What it does, in a robot joint: lies over the drive board, holds the cable grommet on the axis, anchors a second cable bundle and leads the power stage's heat to the housing.

Datum: joint axis on the board's top face, x toward the housing's port, mm.

- Three M3 posts on a 61 circle at 60°, 180° and 300°, tops at z 5.
- Grommet for a 13 hole, on the axis.
- Power stage at (-15, 12.8), under a soft pad 16 × 9.
- Housing bore 90; soft filler can bridge a small gap.
- Second bundle, 3.8 thick, runs parallel to the axis at x 41. The 86 mm board has a notch there, 16 wide and 7 deep.
- Keep clear: plugs at (18.5, 12), (30, 16.5), (21, -10), (29, -20), (-12, 25), (-9, -26) and (-20, -19), capacitors 10 across at (1, 24.5) and (1, 35.5), and a push button at (-31, -17).
- Air up to 40 °C; 3,000 a year.

One flat piece can do all four jobs if it conducts heat and bends, so I take 2 mm 5052 aluminium, laser cut with a single bend. A steel plate would hold the cables as well but carry far less heat.

A small ring round the 13 mm hole takes the grommet. Two arms, 7 wide, run out to two of the posts and leave the plugs open between them.

Over the power stage the plate widens to a wing 26 across, which also takes the third post. It reaches to 0.5 from the housing's bore, where a bead of filler passes the heat on. The wing ends 8.5 from the button's centre.

Toward the port a finger, 9 wide, bends down with an inside radius of 2, equal to the thickness, and ends in a 4 mm straight tab. The tab drops into the board's notch and stands 0.5 from the bundle, so a cable tie pulls the bundle straight against it. The plate is tumbled, so no sharp edge touches the wires.

CAD program (build123d, mm):

```python
"""Large wire plate. Here z 0 is its underside, on the posts' tops, 5 above the board's top face."""

import math
from build123d import *

CLEAR = {2: 2.4, 2.5: 2.9, 3: 3.4, 4: 4.5, 5: 5.5, 6: 6.6}
BOND = 0.05
PRESS = 0.02
DRIVE_PIN = 3
DRIVE_PIN_LENGTH = 8
TUBE_WALL = 2.5
WALL, SEAM = 4, 3
CAP_WALL = 2
LIP_PLAY = 0.25
CUP_SINK = 1
NOSE, NOSE_GAP = 3, 0.5
CLAMP = 2.5
GROMMET_NECK = 10
GROMMET_GRIP = 4
BRAKE_SINK = 2
RING_WEB = 3.5
BOARD = 1.6
SPACER = 5
WIRE_PLATE = 2
WING = 26
WING_AT = 4.5
WING_GAP = 0.5
POST_START = 60


class Size:
    """One size of joint. The stations along its axis (at_...) are not used for this plate."""

    def __init__(self, **sizes):
        vars(self).update(sizes)
        self.reach = self.front + SEAM
        self.bore = self.od - 2 * WALL
        self.seat = self.bore + 1
        self.lip = self.od - 2 * (CAP_WALL + LIP_PLAY)
        self.tube_seat, self.core = self.od - 2 * TUBE_WALL + 0.5, self.bore - 4
        self.spigot = self.tube_seat - 2 * BOND
        self.ball_seat, self.throat = self.ball_od - PRESS / 2, self.tube_bore - 0.4
        self.collar = self.spline_width + NOSE - NOSE_GAP
        self.shaft_end, self.sleeve = self.shaft - 2, self.brake_bore - 1
        self.at_case = self.flange + self.roller_width
        self.at_cup = self.at_case - CUP_SINK
        self.at_lobes = self.at_case + 3
        self.at_shelf = self.at_lobes + self.lobe
        self.at_motor = self.at_cup + self.cup_length
        self.at_spline = self.at_motor - self.spline_width
        self.at_shaft = self.at_spline - 2
        self.at_seal = self.at_motor + 1
        self.at_front_bearing = self.at_seal + self.seal_width + 1
        self.at_stack = self.at_front_bearing + self.ball_width + 1.5
        self.at_rear_bearing = self.at_stack + self.stack + 1
        self.at_plate = self.at_stack + self.stack + self.end_turns + 0.5
        self.at_posts = self.at_plate + self.plate
        self.at_brake = self.at_posts - BRAKE_SINK
        self.at_rings = self.at_brake + self.brake_length + 0.5 + RING_WEB
        self.at_reader = self.at_posts + self.reader_post
        self.at_board = self.at_posts + self.post
        self.at_wire_plate = self.at_board + BOARD + SPACER
        self.at_grip = self.at_wire_plate + WIRE_PLATE + GROMMET_NECK - GROMMET_GRIP / 2


LARGE = Size(
    name="Large", od=98, front=62, back=67, port=58, skirt=14, blend=7,
    screw=4, screws=10, circle=82, start=9, pilot=72, port_flange=12.5, thread=9.2, flange=6, shelf=7, lobe=8, pin_side=1,
    gear=20, gear_od=70, gear_circle=62, gear_screws=16, case_od=73, rated=64, peak=107,
    roller_width=14, roller_split=50, roller=4, roller_load=9, hub=24, hub_circle=36, hub_screws=12,
    cup=50, cup_length=29, cup_boss=32, cup_circle=24, cup_screw=5, cup_screws=8, spline_width=7.5, grease=15,
    cartridge=74, front_wall=10, stator=66, rotor=39, rotor_bore=23, stack=20, end_turns=4, watts=300,
    shaft=20, shaft_bore=16, ball="6804", ball_od=32, ball_width=7, ball_split=24, seal_od=28, seal_width=4,
    plate=8, brake_od=54, brake_bore=26, brake_length=14, brake_circle=47, brake_torque=1.2,
    tube=15, tube_bore=13, tube_ball="6702", tube_ball_od=21, ring_bore=38, ring_od=48,
    reader_post=20, post=25, post_circle=61, lead_circle=60, board=86, finger=9,
    cup_pin=DRIVE_PIN, cup_pin_length=DRIVE_PIN_LENGTH, cup_pin_depth=5.2, cup_pin_circle=27,
    pin_circle=43, pins=6, clamp=CLAMP, bundle=3.8, rail_out="+48V",
    power_plugs=((18.5, 12), (30, 16.5)), bus_plugs=((21, -10), (29, -20)),
    motor_plug=(-12, 25), brake_plug=(-9, -26), encoder_plug=(-20, -19), button=(-31, -17),
    screw_length=14, hub_length=10, cup_screw_length=12, gear_length=45, brake_screw_length=16,
)


def polar(radius, angle):
    return radius * math.cos(math.radians(angle)), radius * math.sin(math.radians(angle))


def circle(d, count, start=0):
    return [polar(d / 2, start + k * 360 / count) for k in range(count)]


def post_points(j):
    return circle(j.post_circle, 3, POST_START)


def tie_radius(j):
    """Where the harness from the port rises past the board and is tied to the wire plate."""
    return j.bore / 2 - 4


TAB = 4  # the straight end of the wire plate's finger


def finger_length(j):
    return tie_radius(j) - LARGE.bundle / 2 - 0.5 - 2 * WIRE_PLATE


def flat_wire_plate(j, finger):
    with BuildPart() as part:
        with BuildSketch():
            with Locations((-5, WING_AT)):
                Rectangle(j.bore, WING, align=(Align.MAX, Align.CENTER))
            Circle(j.bore / 2 - WING_GAP, mode=Mode.INTERSECT)
            Circle(j.tube_bore / 2 + 5)
            with PolarLocations(j.post_circle / 4, 3, POST_START):
                SlotCenterToCenter(j.post_circle / 2, 7)
            Rectangle(finger, j.finger, align=(Align.MIN, Align.CENTER))
            Circle(j.tube_bore / 2, mode=Mode.SUBTRACT)
            with Locations(*post_points(j)):
                Circle(CLEAR[3] / 2, mode=Mode.SUBTRACT)
        extrude(amount=WIRE_PLATE)
    return part.part


j = LARGE

finger = finger_length(j)
with BuildPart() as part:
    add(flat_wire_plate(j, finger))
    revolve(part.faces().sort_by(Axis.X)[-1], Axis((finger, 0, -WIRE_PLATE), (0, 1, 0)), 90)
    with Locations((finger + WIRE_PLATE, 0, -WIRE_PLATE)):
        Box(WIRE_PLATE, j.finger, TAB, align=(Align.MIN, Align.CENTER, Align.MAX))

result = part.part
```
